- Purpose: a coloured ring that finishes the mouth of a clear toy bottle and gives its stopper a seat.
- Datum: the bottle's axis and the shoulder of its neck.
- Neck, polycarbonate: 26.6 mm outside at the shoulder, 26.5 near the top, 5 mm high. Below the shoulder it is 27.9 mm.
- Neck bore: 24.0 mm at the top, narrowing to 23.5 within 0.5 mm.
- Stopper: a six-sided foot rests 6 mm above the shoulder, its corners on a 26.8 mm circle. Below it a soft ring, 24.1 mm across, must enter without being cut.
- Pressed down by a child's hand; often wet.
- 200,000 a year, permanently fixed.

The ring has to cover the neck's raw end and guide a soft seal, so it is more than a band. A 1 mm lip turns in over the mouth, with a 24.0 mm opening. The seal is 24.1 mm, so a chamfer 0.3 wide and 0.5 deep opens the top to 24.6 mm and leads it in.

The flat top outside that chamfer carries the stopper's six corners. The bore is 26.8 mm at its foot and 26.7 under the lip, which leaves 0.1 mm all round for solvent cement. ABS takes both the colour and the cement, and bonds to polycarbonate.

The wall is 1.3 mm, so the collar stands about 0.75 mm proud of the neck and reads as a separate band. It is injection moulded and parted at its lower edge, where the line doesn't show, with a 0.4 mm round on the top edge.

CAD program (FreeCAD, mm):

```python
"""Collar."""

import FreeCAD as App
import Part
from FreeCAD import Vector

THROAT_R = 11.7
COLLAR_R = 14.7
COLLAR_H = 6
COLLAR_T = 1.3
MOUTH_LEAD, MOUTH_LEAD_H = 0.3, 0.5  # leads the ring into the collar

bore = COLLAR_R - COLLAR_T
half = [
    (bore + 0.15, 0),
    (COLLAR_R, 0),
    (COLLAR_R - 0.06, COLLAR_H),
    (THROAT_R + 0.3 + MOUTH_LEAD, COLLAR_H),
    (THROAT_R + 0.3, COLLAR_H - MOUTH_LEAD_H),
    (THROAT_R + 0.3, COLLAR_H - 1),
    (bore - 0.05, COLLAR_H - 1),
    (bore, 0.3),
]
profile = Part.Face(Part.makePolygon([Vector(x, 0, z) for x, z in half + half[:1]]))
collar = profile.revolve(Vector(0, 0, 0), Vector(0, 0, 1), 360)

# outer top rim
rim = [e for e in collar.Edges
       if e.BoundBox.ZMin > COLLAR_H - 0.01 and e.BoundBox.XMax > bore]
collar = collar.makeFillet(0.4, rim)

result = collar
Part.show(result)
```
